- Lies under a turning aluminium table disc and takes the thrust of a press through it.
- The disc's underside is 8.4 mm above the surface that this part rests on. The running gap must be 0.4 mm.
- At each stroke the press pushes the disc down onto this part with 4.7 kN, while the table stands still. The press platen is 400 x 300 mm.
- If the disc sags it may rub here as it turns. It has drilled holes whose edges pass over this part. No grease: packs are handled above.
- The steel plate below is 424.5 x 260 mm, with four M6 threads on 280 x 200 mm about the press axis.
- Needed: 60 a year.

The disc may rub without grease, so I want a plastic that slides on aluminium and does not score it. Acetal sheet does that. Spread over 400 x 260 mm, 4.7 kN is only 0.045 MPa, so even a small mould leaves the pressure low.

The gap fixes the thickness at 8 mm. The top edge has a 1.5 mm chamfer all round, so that the edge of a passing hole rides up instead of catching.

Four countersunk M6 screws hold it down. I sink their heads 2 mm below the face, so that steel stays clear of the disc even after some wear. The countersinks end 2.6 mm above the underside, which leaves a short straight hole under each head. The sheet is milled and chamfered, then drilled and countersunk in a jig.

The part in FreeCAD (millimetres):

```python
"""Backing facing."""

import FreeCAD as App
import Part
from FreeCAD import Vector

BOTH = (-1, 1)
CLEAR = {3: 3.4, 4: 4.5, 5: 5.5, 6: 6.6, 8: 9, 10: 11, 12: 13.5, 20: 20.5}
BACKING = (400, 260)
FACING_T = 8
FACING_HOLES = (280, 200)
FACING_EDGE, FACING_SINK = 1.5, 2  # the screw heads lie well under the face


def grid(a, b, x=0, y=0):
    """The corners of a rectangle a by b about (x, y); two points if a or b is 0."""
    return sorted({(x + i * a / 2, y + j * b / 2) for i in BOTH for j in BOTH})


def block(x, y, z, r=0):
    """A box; each size is (from, to) or a width about 0. r rounds its upright edges."""
    (x0, x1), (y0, y1), (z0, z1) = (sorted(v) if isinstance(v, tuple) else (-v / 2, v / 2) for v in (x, y, z))
    box = Part.makeBox(x1 - x0, y1 - y0, z1 - z0, Vector(x0, y0, z0))
    if not r:
        return box
    upright = [e for e in box.Edges if e.BoundBox.ZLength > (z1 - z0) / 2]
    return box.makeFillet(r, upright)


def countersink(shape, z, m, depth, spots, sunk=0):
    """For ISO 10642 heads."""
    down = Vector(0, 0, -1)
    head = 1.12 * m + sunk
    for x, y in spots:
        top = Vector(x, y, z)
        shape = shape.cut(Part.makeCylinder(CLEAR[m] / 2, depth, top, down))
        shape = shape.cut(Part.makeCone(head, 0, head, top, down))  # 90 degrees
    return shape


part = block(*BACKING, (0, FACING_T), r=10)
part = part.makeChamfer(FACING_EDGE, [e for e in part.Edges if e.CenterOfMass.z > FACING_T - 0.01])
part = countersink(part, FACING_T, 6, FACING_T, grid(*FACING_HOLES), FACING_SINK)

result = part
Part.show(result)
```
